A cam cocks this lever and a spring snaps it back through 14 degrees, up to four times a second, to jerk a light chain that rings a bell. It turns on a 6 mm post beside a side plate, between stops 5.3 and 14.7 mm from the plate; a roller 19 mm across and 9.4 mm wide, on a 5 mm pin, sits 26.5 mm from the pivot and 14.4 mm from the plate, and the chain's end ring of 1.2 mm wire hangs 60.5 mm to the other side and 18.5 mm from the plate. The spring pulls 12 N on a 1 mm wire hook, 8 mm from the pivot on the roller's side and 3.8 mm off the line. A mirrored lever works on the machine's other side: 3,000 a year in all.

The spring's moment is about 12 N x 8 mm = 96 N mm. That puts 3.6 N on the roller and 1.6 N on the chain, so glass-filled nylon is strong enough: in a bar 11 mm deep and 4 mm thick it makes 1.2 MPa. A light lever also snaps faster.

A fork with a 9.8 mm gap holds the roller from both sides, so its pin isn't left cantilevered. The gap is formed by a slide in the mould and opens by 0.6 degrees on each side to release it.

The bar steps outward by 11 mm between 18 and 41 mm from the pivot, which brings the eye to the chain. The eye is 2.2 mm at its middle and wider at both faces, so the ring can lean.

There are two spring holes, one on each side of the middle line. The mirrored lever is then the same moulding with its spring in the other hole. The 9 mm boss runs on the post with 0.2 mm of play.

The part in CadQuery (millimetres):

```python
"""Bell lever. The post's axis is z, which points away from the side plate; z = 0 is the lever's inner face, 5.5 mm from the plate. The chain's eye lies toward +x."""

import math
import cadquery as cq

DRAFT, DIMPLE = 1, 0.6
PLAY = 0.2  # of moulded holes on their pins
PIN_D = 6
LEVER_T = 4
BOSS_D = 12
LEVER_BOSS = 9
FORK_W, FORK_GAP, CHEEK_T, FORK_BRIDGE, FORK_DRAFT = 13, 9.8, 3.2, (10.5, 14), 0.6
HOOK_HOLE, HOOK_HOLE_D = (-8, 3.8), 2.6
AXLE_D = 5
FORK_H = LEVER_T + FORK_GAP + CHEEK_T
BELL_ARM = 26.5
BELL_EYE = 60.5
BELL_BAR_W = 11
BELL_HOLE = 13
BELL_DIMPLE = 52
DIMPLE_D, BAR_DIMPLE_D, BOSS_DIMPLE, CHEEK_DIMPLE = 4, 3, 9, 14
JOGGLE, JOGGLE_X = 11, (18, 41)
LEVER_EYE_D = 2.2
SMALL_HOLE = 2.5


def tan(a):
    return math.tan(math.radians(a))


def bearing_to(p, q):
    return math.degrees(math.atan2(q[1] - p[1], q[0] - p[0]))


REAR_HOOK = (HOOK_HOLE[0], -HOOK_HOLE[1])


def revolved(*outline):
    """A turned body about z from corners (radius, z)."""
    return cq.Workplane("XZ").polyline(outline).close().revolve(360, (0, 0, 0), (0, 1, 0))


def dimple(x, z, d):
    return cq.Workplane("XY", origin=(x, 0, z)).circle(d / 2).extrude(-DIMPLE)


def fork(arm):
    """The pivot boss of a cam lever, with the roller's fork toward -x."""
    near, far = FORK_BRIDGE
    bar = (
        cq.Workplane("XY", origin=(0, 0, LEVER_T / 2))
        .center(-arm / 2, 0)
        .slot2D(arm + FORK_W, FORK_W)
        .extrude(LEVER_T / 2, both=True, taper=DRAFT)
    )
    boss_outline = (
        cq.Sketch()
        .circle(BOSS_D / 2)
        .push([(-(near + 1) / 2, 0)])
        .rect(near + 1, 1.8)
        .clean()
    )
    boss = (
        cq.Workplane("XY", origin=(0, 0, LEVER_T))
        .placeSketch(boss_outline)
        .extrude(LEVER_BOSS - LEVER_T, taper=DRAFT)
    )
    bridge = (
        cq.Workplane("XY", origin=(0, 0, LEVER_T))
        .center(-(near + far) / 2, 0)
        .rect(far - near, FORK_W - 0.2)
        .extrude(FORK_GAP + CHEEK_T, taper=DRAFT)
    )
    cheek = FORK_W - 1
    outer_cheek = (
        cq.Workplane("XY", origin=(0, 0, LEVER_T + FORK_GAP))
        .moveTo(-near - 1, cheek / 2)
        .lineTo(-arm, cheek / 2)
        .threePointArc((-arm - cheek / 2, 0), (-arm, -cheek / 2))
        .lineTo(-near - 1, -cheek / 2)
        .close()
        .extrude(CHEEK_T, taper=DRAFT)
    )
    spread = arm * tan(FORK_DRAFT)
    gap = (
        cq.Workplane("XZ")
        .polyline([
            (-far, LEVER_T),
            (-far, LEVER_T + FORK_GAP),
            (-far - arm, LEVER_T + FORK_GAP + spread),
            (-far - arm, LEVER_T - spread),
        ])
        .close()
        .extrude(FORK_W, both=True)
    )
    return (
        bar.union(boss)
        .union(bridge)
        .union(outer_cheek)
        .cut(gap)
        .cut(dimple(-CHEEK_DIMPLE, FORK_H, DIMPLE_D))
    )


def lever_holes(arm):
    return (
        cq.Workplane("XY")
        .circle((PIN_D + PLAY) / 2)
        .moveTo(-arm, 0)
        .circle((AXLE_D + PLAY) / 2)
        .pushPoints([HOOK_HOLE, REAR_HOOK])
        .circle(HOOK_HOLE_D / 2)
        .extrude(FORK_H)
    )


def chain_eye(d):
    """A hole that widens to both faces, so that a ring can lean in it."""
    return revolved((0, -LEVER_T / 2), (d / 2 + 0.4, -LEVER_T / 2), (d / 2, 0), (d / 2 + 0.4, LEVER_T / 2), (0, LEVER_T / 2))


def bell_joggle(offset):
    """The inner face of the bell lever's bar, raised by offset, as (x, z)."""
    lean = offset * tan(bearing_to((JOGGLE_X[0], 0), (JOGGLE_X[1], JOGGLE)) / 2)
    return [(0, offset), (JOGGLE_X[0] - lean, offset), (JOGGLE_X[1] - lean, JOGGLE + offset), (2 * BELL_EYE, JOGGLE + offset)]


bar_outline = (
    cq.Workplane("XY")
    .center(BELL_EYE / 2, 0)
    .slot2D(BELL_EYE + BELL_BAR_W, BELL_BAR_W)
    .extrude(FORK_H)
)

lever = (
    cq.Workplane("XZ")
    .polyline([*bell_joggle(0), *reversed(bell_joggle(LEVER_T))])
    .close()
    .extrude(BELL_BAR_W, both=True)
    .intersect(bar_outline)
    .union(fork(BELL_ARM))
    .cut(lever_holes(BELL_ARM))
    .cut(cq.Workplane("XY").center(BELL_HOLE, 0).circle(SMALL_HOLE / 2).extrude(FORK_H, both=True))
    .cut(dimple(BELL_DIMPLE, JOGGLE + LEVER_T, DIMPLE_D))
    .cut(dimple(BOSS_DIMPLE, LEVER_T, BAR_DIMPLE_D))
    .cut(chain_eye(LEVER_EYE_D).translate((BELL_EYE, 0, JOGGLE + LEVER_T / 2)))
)

result = lever
```
